We fit a bought level gauge to the outside of a steel oil tank, and its two hollow M10 bolts need something to screw into. The tank's wall is 4 mm thick, and the gauge lies flat on its outer face with the bolts 100 mm apart. Each bolt passes through 24 mm of gauge and reaches 16 mm beyond it, and oil must be able to enter the bolt's inner end. There is hardly any pressure, but the joint must not weep on a machine that shakes. Two to a tank, 80 a year.

Four millimetres of wall would hold fewer than three turns of M10, so each bolt gets a round boss, 22 mm in diameter and 16 mm long, welded into a hole in the wall. That gives over ten turns.

The outer end sits flush with the wall, which keeps the gauge flat and gives its seal a clean face. The other 12 mm stand inside the tank. The thread goes right through, and the bolt ends level with the boss, so its bore stays open to the oil.

Mild steel S235 welds to the tank without trouble. The boss is sawn from round bar and drilled and tapped in a jig. A plain cylinder can also go in either way round.

The model, in build123d:

```python
"""Gauge boss."""

from collections import namedtuple
from build123d import *

Tap = namedtuple("Tap", "d mouth into depth blind")
Z = Vector(0, 0, 1)


def taps(d, mouths, into, depth, blind=False):
    return [Tap(d, Vector(mouth), Vector(into), depth, blind) for mouth in mouths]


PITCH = {3: 0.5, 5: 0.8, 6: 1, 8: 1.25, 10: 1.5, 12: 1.75, 14: 1.5, 16: 2, 20: 2.5, 22: 1.5, 27: 2, 50: 1.5}
CORE = {3: 2.5, 5: 4.2, 6: 5, 8: 6.8, 10: 8.5, 12: 10.2, 14: 12.5, 16: 14, 20: 17.5, 22: 20.5, 27: 25}
GAUGE_BOSS_D = 22
GAUGE_BOSS_L = 16
GAUGE_TAPS = taps(10, [(0, 0, 0)], Z, GAUGE_BOSS_L)


def barrel(d, a, b, mode=Mode.ADD):
    way = Vector(b) - Vector(a)
    add(Solid.make_cylinder(d / 2, way.length, Plane(Vector(a), z_dir=way)), mode=mode)


def tap(*groups):
    """Tapped holes at their major diameter; a blind one is drilled three pitches deeper."""
    cutters = []
    for hole in (hole for group in groups for hole in group):
        plane = Plane(hole.mouth, z_dir=hole.into)
        cutters.append(Solid.make_cylinder(hole.d / 2, hole.depth, plane))
        if hole.blind:
            cutters.append(Solid.make_cylinder(CORE[hole.d] / 2, 3 * PITCH[hole.d], plane.offset(hole.depth)))
    add(cutters, mode=Mode.SUBTRACT)


with BuildPart() as part:
    barrel(GAUGE_BOSS_D, (0, 0, 0), (0, 0, GAUGE_BOSS_L))
    tap(GAUGE_TAPS)

result = part.part
```
